A tilting motor seat is a sandwich: a printed core, 40 mm square and 12 thick, between two of these plates. With three seats to a craft and 20 craft a year, 120 are needed, all alike for above and below.

Datum: the core's centre.

- Four M3 screws pass at (±15.5, ±15.5) with lock nuts, 5.5 mm across flats, beneath the lower plate. The nuts must hold without a spanner.
- On top lies a metal cross that carries the motor, resting along both diagonals.
- On two of the three seats, 4 mm leg rods pass through the lower plate at (11, ±9).
- A 1.5 mm pin stands upright in the core at (−11, 0), flush with both its faces. The plates must keep it from working out.
- Load: 12 N of thrust and up to 1.33 N m of tilting moment, shared by the screws.
- The motor warms the seat; storage at 60 °C.

One plate has to serve both faces, so it carries every feature that either needs. It is 40 mm square and 3 mm thick, with corners of 4 mm radius, in ABS for the warmth.

Each screw hole has a hexagonal recess, 5.7 mm across flats and 1.4 deep. Below, it keeps the lock nut from turning, with 1.6 mm of plate left under the clamping force. On the upper plate the recesses face the core and do no harm.

The round window in the middle saves weight. Its limit is the pin: at 18 mm across, its edge lies 9 mm out and the pin begins at 10.25, so the plate still covers the pin's end.

The two 4.1 mm rod holes are used in the lower plate only. I print the plates solid and flat with the recesses up, since screws squeeze them for life.

CAD program (CadQuery, mm):

```python
"""Seat plate. Above and below the core; it shuts the core's pin in, and the lower one traps the nuts.

Drawn as printed: the origin is the middle of the plain face, and the recesses are up. On the seat both plates lie turned over, recesses down.
"""

import math

import cadquery as cq

M3_CLEAR = 3.4
M3_TRAP = 5.7
PLATE_T = 3
SEAT = 40
SEAT_R = 4
SEAT_HOLES = 31
SEAT_TRAP = 1.4
SEAT_WINDOW = 18  # in the plates, under the motor
LEG_ROD_D = 4
LEG_ROD_X = 11
LEG_ROD_PITCH = 18


def nut_traps(spots, top, depth):
    """Hexagonal pockets that trap an M3 nut or take a screw's head."""
    return (
        cq.Workplane("XY", origin=(0, 0, top))
        .pushPoints(spots)
        .polygon(6, M3_TRAP / math.cos(math.pi / 6))
        .extrude(-depth)
    )


SEAT_SPOTS = [(x * SEAT_HOLES / 2, y * SEAT_HOLES / 2) for x in (-1, 1) for y in (-1, 1)]
LEG_SPOTS = [(LEG_ROD_X, s * LEG_ROD_PITCH / 2) for s in (-1, 1)]
LEG_SOCKET = LEG_ROD_D + 0.1

plate = (
    cq.Workplane("XY")
    .rect(SEAT, SEAT)
    .extrude(PLATE_T)
    .edges("|Z")
    .fillet(SEAT_R)
    .faces(">Z")
    .workplane(origin=(0, 0, 0))
    .pushPoints(SEAT_SPOTS)
    .hole(M3_CLEAR)
    .pushPoints(LEG_SPOTS)
    .hole(LEG_SOCKET)
    .pushPoints([(0, 0)])
    .hole(SEAT_WINDOW)
)

result = plate.cut(nut_traps(SEAT_SPOTS, PLATE_T, SEAT_TRAP))
```
